A rover's tilting camera head needs a cover that closes its top, back and underside and shades the lens. The tilt axis and the head's middle are the datum. Two side plates, 6.35 mm thick and centred 39.5 mm left and right, have round edges of 35.7 mm radius and a flat top edge running forward at that height. On the flat, a 9 mm long tab stands up 42.5 mm ahead of the axis, and there is an M3 thread 31 mm ahead. Another M3 thread points outward from the rim, 60° below straight ahead. The fork's cheeks are 46.3 mm from the middle. A 3 mm thick arm lies on the left cheek's inner face and reaches 35 mm above the axis. The lens reaches 39 mm forward, 7 mm left of the middle. Its cables leave at the lower rear, on the lens's line, while the head tilts from 50° down to 90° up. Visitors touch it; 20 a year.

The side plates already give the shape, so the cover can be one thin sheet wrapped round them. I use 0.76 mm 5052: it rolls easily to 35.7 mm, weighs about 34 g on the tilting head, and takes red anodising that survives hands.

From the top it wraps 225° over the back and underside, which leaves the front open for the sensors. Forward it stays flat and ends 55.5 mm ahead of the axis, a brim 16 mm beyond the lens. Its front corners and the two at the chin are rounded to 3 mm: fingers can reach all four, and a square corner of such thin sheet could cut them. All cut edges are deburred and smoothed before anodising. At 90 mm wide it covers both side plates and clears each cheek by 1.3 mm. Its left edge passes over the arm's tip with 0.7 mm to spare.

Two slots drop over the tabs and fix its place; two screws on top and two at the chin pull it onto the plates. A slot 15 mm wide runs round the lower rear for 83°, in line with the lens, so the cables can move as the head tilts. Rubber edging pushed onto the slot's rim keeps the thin sheet from cutting them, and leaves an opening 13 mm wide. The blank is cut flat, holes included, then rolled.

The model, in FreeCAD:

```python
"""Hood."""

from math import cos, radians, sin
import FreeCAD as App
import Part
from FreeCAD import Vector

PLATE = 6.35
SLOT_PLAY = 0.2
CLEAR = {2: 2.4, 2.5: 2.9, 3: 3.4, 4: 4.5, 5: 5.5}
HEAD_Y = 7
SIDES = (-1, 1)
HEAD_IN = 36.3
HEAD_R = 35.7
HOOD_T, HOOD_W, HOOD_NOSE, HOOD_WRAP = 0.76, 90, 55.5, 225
HOOD_TAB_A, HOOD_TAB_L, HOOD_SCREW_A, HOOD_CHIN_ANGLE = 42.5, 9, 31, -60
HOOD_SLOT_W, HOOD_SLOT = 15, (-175, -92)
UP = Vector(0, 0, 1)


def head_polar(r, angle, y=0):
    return Vector(-r * cos(radians(angle)), y, r * sin(radians(angle)))


SIDE_Y = HEAD_IN + PLATE / 2

outer, end = HEAD_R + HOOD_T, 90 + HOOD_WRAP
y = -HOOD_W / 2
inner_arc, outer_arc = [
    Part.Arc(head_polar(r, 90, y), head_polar(r, 180, y), head_polar(r, end, y)).toShape()
    for r in (HEAD_R, outer)
]
chin = Part.makeLine(head_polar(HEAD_R, end, y), head_polar(outer, end, y))
brim = Part.makePolygon([
    Vector(0, y, outer),
    Vector(-HOOD_NOSE, y, outer),
    Vector(-HOOD_NOSE, y, HEAD_R),
    Vector(0, y, HEAD_R),
])
profile = Part.Wire([inner_arc, chin, outer_arc] + brim.Edges)
hood = Part.Face(profile).extrude(Vector(0, HOOD_W, 0))
hood = hood.makeFillet(3, [e for e in hood.Edges if e.Length < 2 * HOOD_T])      # the corners of brim and chin, which fingers reach

tab_l, tab_w = HOOD_TAB_L + 2 * SLOT_PLAY, PLATE + SLOT_PLAY
for side in SIDES:
    corner = Vector(-HOOD_TAB_A - tab_l / 2, side * SIDE_Y - tab_w / 2, HEAD_R)
    hood = hood.cut(Part.makeBox(tab_l, tab_w, HOOD_T, corner))
    hood = hood.cut(Part.makeCylinder(CLEAR[3] / 2, HOOD_T, Vector(-HOOD_SCREW_A, side * SIDE_Y, HEAD_R), UP))
    hood = hood.cut(Part.makeCylinder(CLEAR[3] / 2, 3, head_polar(HEAD_R - 1, HOOD_CHIN_ANGLE, side * SIDE_Y),
                                      head_polar(1, HOOD_CHIN_ANGLE)))

y = -HEAD_Y - HOOD_SLOT_W / 2
start = Vector(0, y, 0)
hood_slot = Part.makePolygon([start, *(head_polar(2 * HEAD_R, a, y) for a in HOOD_SLOT), start])
hood = hood.cut(Part.Face(hood_slot).extrude(Vector(0, HOOD_SLOT_W, 0)))      # for the leads

result = hood
Part.show(result)
```
